Design the cover for the rear hatch of a robot's equipment cabinet. Behind it are mains and 24 V equipment, and a technician takes it off for each service.

Measured from the hatch's centre:

- the hatch is 790 mm wide and 460 mm high, in a flat steel sheet;
- the sheet has M5 clinch nuts 412 mm to either side, 170 mm above and below;
- the sheet itself is 530 mm high, and sockets and a mains inlet start 445 mm to either side;
- an earth lead from the cabinet's frame, with an M5 ring lug, ends at the door's inner face, 150 mm to the right and 100 mm below, seen from outside.

It must leave no gap to reach through, and one person must handle it easily. It stands indoors, in sight of staff only. Ten a year.

The hatch only has to be covered, so the door is a flat sheet that laps over its edges. At 850 × 510 mm it laps 30 mm at the sides and 25 mm above and below, and stays clear of the sockets and within the sheet.

Laser-cut S235 of 1.5 mm weighs 0.85 × 0.51 × 1.5 × 7.85 = 5.1 kg, which one person lifts with ease. It needs no folds, hinges or tools of its own. Powder coating finishes it.

A plain sheet would have nothing to take the earth lead, and a loose mains wire could make it live. So an M5 × 10 earth stud is welded to the door's inner face where the lead ends, and a lock nut holds the lug on it. The stud is welded on before the door is coated, and its thread and flange are masked against the powder, so that the lug lies on bare metal.

Four holes take the M5 screws. They are 6.6 mm, so that the door goes on without a struggle, and a 9.5 mm button head still covers them. The corners are rounded to 8 mm for the hands that carry it.

The model, in CadQuery:

```python
"""Service door."""

import cadquery as cq

PANEL_SHEET = 1.5
DOOR = (850, 510)
DOOR_SCREWS = (824, 340)
EARTH_AT, EARTH_FLANGE, EARTH_STUD = (150, -100), (12, 1), (5, 10)   # M5 weld stud: place, then diameter and height from the sheet; masked when the door is coated
CLEAR = {1.6: 1.8, 2: 2.4, 2.5: 2.9, 3: 3.4, 4: 4.5, 5: 5.5, 6: 6.6, 8: 9, 10: 11}

door = (
    cq.Workplane("XY")
    .box(*DOOR, PANEL_SHEET, centered=(True, True, False))
    .edges("|Z")
    .fillet(8)
    .faces(">Z")
    .workplane(origin=(0, 0, 0))
    .rarray(*DOOR_SCREWS, 2, 2)
    .hole(CLEAR[6])
)

for d, length in (EARTH_FLANGE, EARTH_STUD):  # the inner face is at z = 0
    door = door.union(cq.Workplane("XY").center(*EARTH_AT).circle(d / 2).extrude(-length))

result = door
```
